A connector box hangs behind a robot's base, and everything in it stands on this floor. Datum: the robot's upright axis, with x negative to the rear.

- Base: a level face above the floor, M6 threads at (-355, ±128) and (-275, ±128). A tunnel 220 mm wide runs on toward the axis.
- Welded 4 mm steel walls: outer faces at y ±170 from x -580 to -428, splaying to ±218 at -380, where a front wall closes the box.
- Two circuit boards centred at (-480, ±105), on pressed-in M3 standoffs, 110 x 80 mm apart.
- Lid posts, M6 from below: (-558, ±148).
- M5 screws from above: cable clamps (-260, 21), (-130, 21); battery (-551, -32), (-479, -32); earth (-460, 20), (-403, -125).

Box and contents weigh about 20 kg. IP54. 60 a year.

Since the box hangs behind the base, its floor runs on under the base as a tongue. The tongue is 300 mm wide as far as x -255, to take the four M6 screws. It then narrows to 100 mm, passes into the tunnel and ends at -82, beyond the last cable clamp.

The 20 kg act about 100 mm behind the base, and 125 mm behind the first screws, from which the floor hangs. So the tongue bends by only 196 N x 125 mm / (300 x 6² / 6) = 14 MPa. The threads set the thickness instead: 6 mm gives an M5 screw seven turns, with no nuts underneath.

One laser-cut piece of S235 holds every position to the same datum, and the steel walls weld straight onto it. The M5 holes are tapped afterwards. Eight plain 4.2 mm holes take the standoffs, and 6.6 mm holes pass the M6 screws. The floor is painted after welding.

The model, in build123d:

```python
"""Box floor. z = 0 is the plane under the base's feet; the floor's top, which meets the base's level face, lies at z 17."""

from math import acos, atan2, cos, dist, pi, radians, sin, tan
from typing import NamedTuple
from build123d import *

FLOOR = Location()
LEAD_IN = 0.8
TAPER = 0.05  # a side: the 1:10 electrode taper of ISO 1089
PITCH = {3: 0.5, 4: 0.7, 5: 0.8, 6: 1, 8: 1.25, 10: 1.5, 12: 1.75, 16: 2, 18: 1.5, 20: 2.5, 24: 3, 25: 1.5}
CLEARANCE = {3: 3.4, 4: 4.5, 5: 5.5, 6: 6.6, 8: 9, 10: 11, 12: 13.5, 16: 17.5, 20: 22, 24: 25}
HEAD = {3: 5.5, 4: 7, 5: 8.5, 6: 10, 8: 13, 10: 16, 12: 18, 16: 24, 20: 30}  # ISO 4762
CENTRE = [(0, 0)]
CUT = Mode.SUBTRACT


def Z(z):
    return Pos(0, 0, z)


OVER = Rot(180, 0, 0)


def corners(x, y, about=(0, 0)):
    return [(about[0] + i * x, about[1] + j * y) for i, j in ((1, 1), (-1, 1), (-1, -1), (1, -1))]


def polygon(at, points):
    return at * Face(Wire.make_polygon([(x, y, 0) for x, y in points]))


def outline(at, circles, grow=0.0):
    """Arcs and their tangents, anticlockwise round circles (x, y, r); a negative radius is a hollow corner."""
    circles = [(x, y, r + grow) for x, y, r in circles]
    if len(circles) == 1:
        x, y, r = circles[0]
        return at * Pos(x, y) * Face(Wire.make_circle(r))
    pairs = list(zip(circles, circles[1:] + circles[:1]))
    normals = [atan2(b[1] - a[1], b[0] - a[0]) - acos((a[2] - b[2]) / dist(a[:2], b[:2])) for a, b in pairs]
    edges = []
    for k, (a, b) in enumerate(pairs):
        start, end = normals[k - 1], normals[k]
        swept = (end - start) % (2 * pi) if a[2] > 0 else -((start - end) % (2 * pi))
        points = [(c[0] + c[2] * cos(t), c[1] + c[2] * sin(t), 0) for c, t in ((a, start), (a, start + swept / 2), (a, end), (b, end))]
        edges += [Edge.make_three_point_arc(*points[:3]), Edge.make_line(*points[2:])]
    return at * Face(Wire(edges))


class Cut(NamedTuple):
    """A face, pocket, slit, seat (a fitting bore), drill, ream, tap or taper (a 1:10 socket) at points of a plane. It is depth
    deep, and clears what stands up to over above the plane. size: a diameter, or the circles of an outline. side: -1 works from behind.
    sink: the diameter of a drilled hole's countersink; pointed: it ends in the drill's point."""
    kind: str
    size: object
    at: Location
    side: int
    depth: float
    points: list = CENTRE
    over: float = 0
    sink: float = 0
    pointed: bool = False

    @property
    def spots(self):
        return [self.at * Pos(x, y) * (FLOOR if self.side > 0 else OVER) for x, y in self.points]

    @property
    def drilled(self):
        """How deep the drill before a tap or reamer goes."""
        return self.depth + (2 * PITCH[self.size] if self.kind == "tap" else 0.6 if self.kind == "ream" else 0)


def machine(cuts):
    """Takes the listed features out of the part."""
    tools = []
    for cut in cuts:
        if isinstance(cut.size, list):
            floor = cut.at * Z(-cut.side * cut.depth)
            tools.append([Solid.extrude(outline(floor, cut.size), Plane(floor).z_dir * cut.side * (cut.depth + cut.over))])
            continue
        r = cut.size / 2
        line = [(r, cut.over), (r, -cut.depth)]
        if cut.kind == "seat":
            line[:1] = [(r + LEAD_IN, 0), (r, -LEAD_IN)]
        if cut.sink:
            line[:1] = [(cut.sink / 2, 0), (r, r - cut.sink / 2)]
        if cut.kind == "taper":
            line[1] = (r - TAPER * cut.depth, -cut.depth)
        if cut.kind in ("tap", "ream"):
            core = r - (PITCH[cut.size] / 2 if cut.kind == "tap" else 0.03)
            line += [(core, -cut.depth)] * (cut.kind == "tap") + [(core, -cut.drilled), (0, -cut.drilled - core * tan(radians(20)))]
        else:
            line.append((0, -cut.depth - cut.pointed * r * tan(radians(31))))
        section = [(0, line[0][1]), *line]
        tool = Solid.revolve(polygon(Location(Plane.XZ), section), 360, Axis.Z)
        tools.append([spot * tool for spot in cut.spots])
    for pattern in tools:
        add(pattern, mode=CUT, clean=pattern is tools[-1])


class Screws(NamedTuple):
    """A pattern of ISO 4762 screws whose heads bear on the plane at; they pass grip before their thread starts."""
    d: int
    length: int
    at: Location
    side: int
    points: list
    grip: float

    @property
    def name(self):
        return f"Screw M{self.d}x{self.length}"

    @property
    def spots(self):
        return self.holes().spots

    def within(self, frame):
        return self._replace(at=frame * self.at)

    def holes(self):
        return Cut("drill", CLEARANCE[self.d], self.at, self.side, self.grip + 1, self.points)

    def sunk(self, depth):
        return [Cut("pocket", HEAD[self.d] + 2, self.at, self.side, 0, self.points, depth), self.holes()]

    def tapped(self, through=0.0):
        depth = (through or self.length - self.grip) + 2 * PITCH[self.d]
        return Cut("tap", self.d, self.at * Z(-self.side * self.grip), self.side, depth, self.points)


LID_T = 3


class Clip(NamedTuple):
    """A cable clamp on a foot, of which only the screw is used here. The bundle runs along X, at its height."""
    bundle: float
    height: float

    @property
    def screw(self):
        return Screws(5, 10, Z(CLIP_FOOT), 1, [(0, self.bundle / 2 + 9)], CLIP_FOOT)


CLIP_FOOT = 4
TRUNK_CLIP = Clip(24, 44)
BASE_Z = 15
BASE_TOP = 195
BASE_REAR = -378
BOX_FLOOR_T = 6
BOX_REAR, BOX_HALF = -580, 170
BOX_FLOOR_Z, BOX_TOP = BASE_Z + 2, BASE_TOP + 6
BOX_BOTTOM = BOX_FLOOR_Z - BOX_FLOOR_T
BOX_PATH = [(BASE_REAR - 2, BOX_HALF + 48), (-428, BOX_HALF), (BOX_REAR, BOX_HALF), (BOX_REAR, -BOX_HALF), (-428, -BOX_HALF), (BASE_REAR - 2, -BOX_HALF - 48)]
PILLARS = [(BOX_REAR + 22, s * (BOX_HALF - 22)) for s in (1, -1)]
BOX_FLOOR_SCREWS = Screws(6, 16, Z(BOX_BOTTOM), -1, [(x, s * 128) for x in (-355, -275) for s in (1, -1)], BOX_FLOOR_T)
BOX_LID_SCREWS = Screws(6, 12, Z(BOX_TOP + LID_T), 1, [(-358, 110), (-358, -110)], LID_T)
BOARD_L = 120
BOARD_W = 90
BOARD_T = 1.6
STANDOFF = 15
BOARD_SCREWS = Screws(3, 6, Z(BOARD_T), 1, corners(BOARD_L / 2 - 5, BOARD_W / 2 - 5), BOARD_T)
MEASURING_BOARD, BRAKE_BOARD = (Pos(-480, y, BOX_BOTTOM + STANDOFF) for y in (-105, 105))
STANDOFFS = [tuple((board * spot).position)[:2] for board in (MEASURING_BOARD, BRAKE_BOARD) for spot in BOARD_SCREWS.spots]
TRUNK_CLIPS = [Pos(x, 0, BOX_FLOOR_Z) for x in (-260, -130)]
BATTERY = Pos(-515, -32, BOX_FLOOR_Z) * Rot(0, 0, 180)
BATTERY_SCREWS = Screws(5, 10, Z(CLIP_FOOT), 1, [(-36, 0), (36, 0)], CLIP_FOOT)
EARTH_SCREW = Screws(5, 8, Z(BOX_FLOOR_Z + 2), 1, [(-460, 20), (-403, -125)], 2)  # for earth and screens, each over a ring terminal and its toothed washer
FLOOR_FITTINGS = [TRUNK_CLIP.screw.within(at) for at in TRUNK_CLIPS] + [BATTERY_SCREWS.within(BATTERY), EARTH_SCREW]
BOX_FLOOR_CUTS = [Cut("drill", 4.2, Z(BOX_FLOOR_Z), 1, BOX_FLOOR_T + 1, STANDOFFS), *(screws.tapped(BOX_FLOOR_T) for screws in FLOOR_FITTINGS)]
PILLAR_SCREWS = [screws._replace(points=PILLARS) for screws in (BOX_FLOOR_SCREWS, BOX_LID_SCREWS)]


def box_floor_blank():
    tongue = [(BASE_REAR - 2, -150), (-255, -150), (-215, -50), (-82, -50)]
    with BuildPart() as floor:
        extrude(polygon(Z(BOX_BOTTOM), BOX_PATH + tongue + [(x, -y) for x, y in tongue[::-1]]), BOX_FLOOR_T)
        machine([BOX_FLOOR_SCREWS.holes(), PILLAR_SCREWS[0].holes()])
    return floor.part


skin = box_floor_blank()
cores = []
cuts = BOX_FLOOR_CUTS

with BuildPart() as part:
    add(skin)
    for core in cores:
        add(core, mode=CUT)
    machine(cuts)

result = part.part
```
